- Holds a roller beside an upright post and carries 320 N from it, fixed at one end only.
- Datum: the roller's inner face, z = 0; z runs toward the post.
- Roller: two 8 mm bore bearings, at z 0 to 7 and 9 to 16, must be held both ways.
- Post: from z 27 to 49, with an 8 mm bore. An M8 lock nut, 9.2 high, sits on its far side.
- A rail's web lies at z -12.7.
- Only the nut's side can be reached with tools.
- Wet galleries; 480 a year.

The axle is a cantilever, so the post must grip it squarely. A 12 mm collar between z 16 and 27 does two jobs: the nut draws it against the post, and the bearings stop against it. A circlip in a 7.6 groove holds them at the inner end, where the axle stops at z -2.5, far from the web.

The worst bending is at the post's face, 19 mm from the roller's middle: 320 × 19 / 50 = about 120 MPa. Stainless 304 takes that and doesn't rust into the bearings, so it is turned from bar in two set-ups.

The shank is 7.97 in the post's bore. The M8 thread starts 3 mm inside the post, so the nut can always tighten, and runs 12 past it. A lock nut would spin the axle, so the threaded end has a 4 mm hexagon socket for a key.

The model, in build123d:

```python
"""Load axle."""

from build123d import *

LEAD_IN = 0.5
LOAD_W = 16
LOAD_X = 15
POST_IN = 42
POST_OUT = 64
AXLE_TAIL, AXLE_SOCKET, AXLE_SOCKET_DRILL = 12, 4, 6
CIRCLIP = {8: (7.6, 0.8, 1.5, 3.2), 12: (11.5, 1, 2.1, 3.3), 25: (23.9, 1.2, 3, 4.4)}  # groove, thickness, width, lug
UP = Rot(0, 0, 0)


def outline(points, radius=0):
    """A closed outline; a point may carry its own corner radius."""
    with BuildSketch() as sketch:
        with BuildLine():
            Polyline(*[p[:2] for p in points], close=True)
        make_face()
        for p in points:
            if r := (p[2] if len(p) > 2 else radius):
                fillet(sketch.vertices().sort_by_distance((*p[:2], 0))[0], r)
    face = sketch.sketch.face()
    return face if face.normal_at().Z > 0 else -face


def stepped(steps, start=0, lead=LEAD_IN):
    """Half the section of a stepped shaft or bore, from (diameter, where it ends); both ends get the lead-in."""
    points, z = [], start
    for d, end in steps:
        points += [(d / 2, z), (d / 2, end)]
        z = end
    (r0, z0), (r1, z1) = points[0], points[-1]
    ends = [(r0 - lead, z0), (r0, z0 + abs(lead))], [(r1, z1 - abs(lead)), (r1 - lead, z1)]
    return ends[0] + points[1:-1] + ends[1] if lead else points


def turned(outside, bore=None, start=0, lead=LEAD_IN):
    """A round piece about z."""
    if isinstance(bore, (int, float)):
        bore = [(bore, outside[-1][1])]
    inner = stepped(bore, start, -lead) if bore else [(0, start), (0, outside[-1][1])]
    with BuildPart() as piece:
        with BuildSketch(Plane.XZ):
            add(outline(stepped(outside, start, lead) + inner[::-1]))
        revolve(axis=Axis.Z)
    return piece.part


def hole(d, depth, head=0, head_depth=0):
    """The room of a hole that goes down from z = 0, with a counterbore if a head is given."""
    return turned([(d, -head_depth), (head, 0)] if head else [(d, 0)], start=-depth, lead=0)


def at(room, places, way=UP):
    """Copies of a room at these points, opening toward way."""
    return [Pos(*p) * way * room for p in places]


w = LOAD_W
collar = POST_IN - LOAD_X
grip = POST_OUT - LOAD_X

groove, t, *_ = CIRCLIP[8]
end = grip + AXLE_TAIL
with BuildPart() as pin:
    add(turned([(7.99, -t - 0.1), (groove, 0), (7.99, w), (12, collar), (7.97, grip - 3), (8, end)], start=-2.5))
    add(at(hole(AXLE_SOCKET, AXLE_SOCKET_DRILL), [(0, 0, end)]), mode=Mode.SUBTRACT)
    with BuildSketch(Plane.XY.offset(end)):
        RegularPolygon(AXLE_SOCKET / 2 + 0.02, 6, major_radius=False)
    extrude(amount=-AXLE_SOCKET, mode=Mode.SUBTRACT)

result = pin.part
```
